This pin carries a mower's caster roller in its fork and must come out again when the roller is worn. From the fork's middle, the two legs reach from 25.5 to 29.5 mm on each side and have 6.1 mm holes; the roller turns on two plastic bushes of 6 mm bore, each centred 21 mm from the middle, and loads the pin with up to 70 N. It lives in wet grass, grit and fertiliser without any lubrication, and 40,000 a year are wanted.

Rust would roughen the pin and wear out the plastic bushes, so it is stainless steel 304, passivated. At this number cold heading wastes no bar: the head is upset and the clip's groove is rolled.

Each bush passes on 35 N, 6.5 mm from the middle of its leg. That bends the pin with 228 N mm, and a 5.97 mm shank sees 228 / 20.9 = 11 MPa. The diameter follows from the bushes, not from strength.

A head 10 mm across and 2 mm thick stops on one leg. Beyond the other, a groove 5 mm across takes a standard DIN 6799 clip, which comes off with a screwdriver. The groove starts 59.6 mm under the head, while the legs measure 59 mm over their outsides, so the clip goes on without forcing. The groove lies outside the leg, where the pin isn't bent. The end is chamfered to find the holes.

The model, in OpenSCAD:

```openscad
// Caster axle. z = 0 is the underside of its head, on the outside of one leg; z runs through the fork towards the clip.

$fn = 96;

ROLLER_W = 48;

FORK_GAP = ROLLER_W + 3;
CASTER_AXLE_D = 5.97;
AXLE_GRIP = FORK_GAP + 8.6;
AXLE_R = CASTER_AXLE_D / 2;
CASTER_AXLE = [
    [0, -2], [5, -2], [5, 0], [AXLE_R, 0],
    [AXLE_R, AXLE_GRIP], [2.5, AXLE_GRIP], [2.5, AXLE_GRIP + 0.75], [AXLE_R, AXLE_GRIP + 0.75],
    [AXLE_R, AXLE_GRIP + 2.5], [2.5, AXLE_GRIP + 3], [0, AXLE_GRIP + 3]
];

// A half section (r, z), revolved about z.
module turned(points) {
    rotate_extrude() polygon(points);
}

turned(CASTER_AXLE);
```
